Each pole of a two-pole, 5 A circuit breaker needs a winding that carries its whole current and lifts a steel plunger on a short circuit; 400,000 are needed a year. The plunger takes about 750 ampere-turns and should start at about 65 A. The winding surrounds a plastic tube of 7.2 mm and stands between two steel yoke legs 18.4 mm apart, with a third leg 7.2 mm ahead of the axis. It joins two flat copper strips behind the axis, both facing forward: the fixed contact, 6 mm wide and 6.8 mm back, reaches 4 mm below the upper leg; the terminal strip, 8 mm wide and 10.4 mm back, starts 14.5 mm below that leg. At 5 A the pole can spare 0.3 W for all conductors except its heater. The supply can deliver 10 kA into a fault.

Starting at 65 A with 750 ampere-turns takes 750 / 65 = 11.5 turns. The half turn also lets both ends leave toward the strips behind the axis.

I wind it from 1.3 mm copper wire at 1.4 mm pitch, which makes it 11.5 x 1.4 + 1.3 = 17.4 mm tall between legs 18.4 mm apart. Wire of 1.4 mm with the same 0.1 mm between turns would need 18.65 mm and would not go in. Enamel insulates the turns from each other and from the yoke; only the lead ends stay bare, for welding.

The wire is about 0.34 m long, so it has 0.0172 x 0.34 / 1.33 = 4.4 mΩ and loses 0.11 W at 5 A. The inside diameter of 7.4 mm leaves 0.1 mm all round the tube. Each lead turns through a 2 mm centre-line radius and lays almost 5 mm of straight wire across its strip.

CAD program (build123d, mm):

```python
"""Coil, upright about Z, with the strips behind it toward -Y. Z = 0 is the middle of the lower lead, 17.2 mm below the upper yoke leg."""

from build123d import *

TONGUE_T = 1.2
TONGUE = 30
SCREW_TIP = TONGUE + TONGUE_T / 2
AXIS = 41
COIL_WIRE = 1.3
COIL_R = 4.35
COIL_PITCH = 1.4
COIL_TURNS = 11.5
LEAD_R = 2
LEAD_END = 2.5
HORN_T = 1
HORN_FRONT = 33.7
LEADS = (AXIS - SCREW_TIP - COIL_WIRE / 2, AXIS - HORN_FRONT - (HORN_T + COIL_WIRE) / 2)


def coil_path():
    with BuildLine() as path:
        turns = Helix(COIL_PITCH, COIL_PITCH * COIL_TURNS, COIL_R)
        for end, way, lead in zip((0, 1), (-1, 1), LEADS):
            knee = turns @ end - (0, lead, 0)
            FilletPolyline(turns @ end, knee, (way * LEAD_END, knee.Y, knee.Z), radius=LEAD_R)
    return path.wire()


path = coil_path()
d = COIL_WIRE

with BuildPart() as part:
    with BuildSketch(Plane(path @ 0, z_dir=path % 0)):
        Circle(d / 2)
    sweep(path=path)

result = part.part
```
